Two openings in a robot's cast base, one behind a connector box and one behind a service cover, have to be kept tight against dust and hosing, each by one of these. Each opening is 304 × 90 mm with 20 mm corners, in an unmachined pad of 340 × 152 mm, also with 20 mm corners; four M8 screws on a 240 × 122 mm rectangle about the same centre pass through steel sleeves, 13 mm in diameter and 4 mm long, which fix the gap. The service cover comes off often, and 1,000 pieces are needed each year.

The pad is left as cast, so the seal must fill a rough face. That calls for soft foam, 6 mm thick, which the sleeves let down to 4 mm: a third of squeeze when new. It must be closed-cell, as open cells would let the water through. The gap is the same at every refit however hard the screws are pulled, but the foam slowly takes a set: a gasket that stands less than 5 mm thick with the cover off has lost half its squeeze, and is renewed.

The outline follows the pad and the window follows the opening, so nothing hangs into the cable way. This leaves 18 mm of foam at the ends and 31 mm along the long sides, where the screws are. The screw holes are 12.5 mm, half a millimetre under the sleeves, so the foam grips these and they stay put while the cover is offered up. At least 8.7 mm of foam remains on either side of each hole. Laser cutting from sheet gives outline, window and holes together.

CAD program (CadQuery, mm):

```python
"""Box gasket."""

import cadquery as cq


def oblong(wide, high, r):
    return cq.Sketch().rect(wide, high).vertices().fillet(r)


BOX_PAD, BOX_WINDOW, BOX_PATTERN = (340, 152), (304, 90, 20), (240, 122)
GASKET_T = 6
LIMITER_D = {5: 8, 8: 13}

outer = oblong(*BOX_PAD, 20)
window = oblong(*BOX_WINDOW)
d = LIMITER_D[8] - 0.5
thickness = GASKET_T

part = cq.Workplane("XY").placeSketch(outer).extrude(thickness)
part = part.cut(cq.Workplane("XY").placeSketch(window).extrude(thickness))

# Holes that the laser cuts with the outline.
part = part.faces(">Z").workplane(origin=(0, 0, 0)).rarray(*BOX_PATTERN, 2, 2).hole(d)

result = part
```
